A drone's battery is strapped down on its flat top plate, and this pad lies under the middle of it. It must stop the pack from sliding and keep it off the screw heads. Measured from the plate's centre, M2 heads 2 mm high and 3.8 mm across stand at (±18, 0) and (0, ±18). Strap slots, 2.6 mm wide, run along x at y ±14.4. Spare screw holes at (±10, ±10) must stay usable, and the plate's 12 mm centre hole stays open. The pack presses with up to 8 N in a hard landing, and two further pads share that load. It may be warm after a flight. 1,500 a year.

Silicone grips both pack and plate and doesn't mind a warm battery. A flat pad needs no mould, so it is die cut from 3 mm sheet. That thickness holds the pack 1 mm above the screw heads.

The pad fills the room between the strap slots, ending at their edges at y ±13.1. It stops at x ±14.3, about 1.8 mm short of the side screw heads. Four notches open round the spare holes, and a 12 mm hole matches the plate's. Both sides of each notch stand 2.2 mm from the hole's centre, since a 3.8 mm screw head needs 1.9 mm. At 1.6 mm the head would catch the silicone.

About 490 mm² of silicone is left. Even if this pad took all 8 N, the pressure would be 0.016 MPa, which hardly squeezes it.

The model, in CadQuery:

```python
"""Centre pad."""

import cadquery as cq

CENTRE_HOLE = 12
SLOT_Y = 14.4
SLOT_W = 2.6
PAD_T = 3
CENTRE_PAD = [(14.3, 8.8, 1), (11.9, 8.8, 1), (9, 5.9, 1.5), (5.9, 9, 1.5), (8.4, 11.5, 1), (8, SLOT_Y - SLOT_W / 2, 1)]  # one quarter; its notch clears a screw head at (10, 10)

outline = [(0, 0), (CENTRE_PAD[0][0], 0)] + [c[:2] for c in CENTRE_PAD] + [(0, CENTRE_PAD[-1][1])]
pad = cq.Workplane("XY").polyline(outline).close().extrude(PAD_T)
for x, y, radius in CENTRE_PAD:
    pad = pad.edges("|Z").edges(cq.selectors.NearestToPointSelector((x, y, PAD_T / 2))).fillet(radius)

result = (
    pad.mirror("YZ", union=True)
    .mirror("XZ", union=True)
    .faces(">Z")
    .workplane(origin=(0, 0, 0))
    .hole(CENTRE_HOLE)
)
```
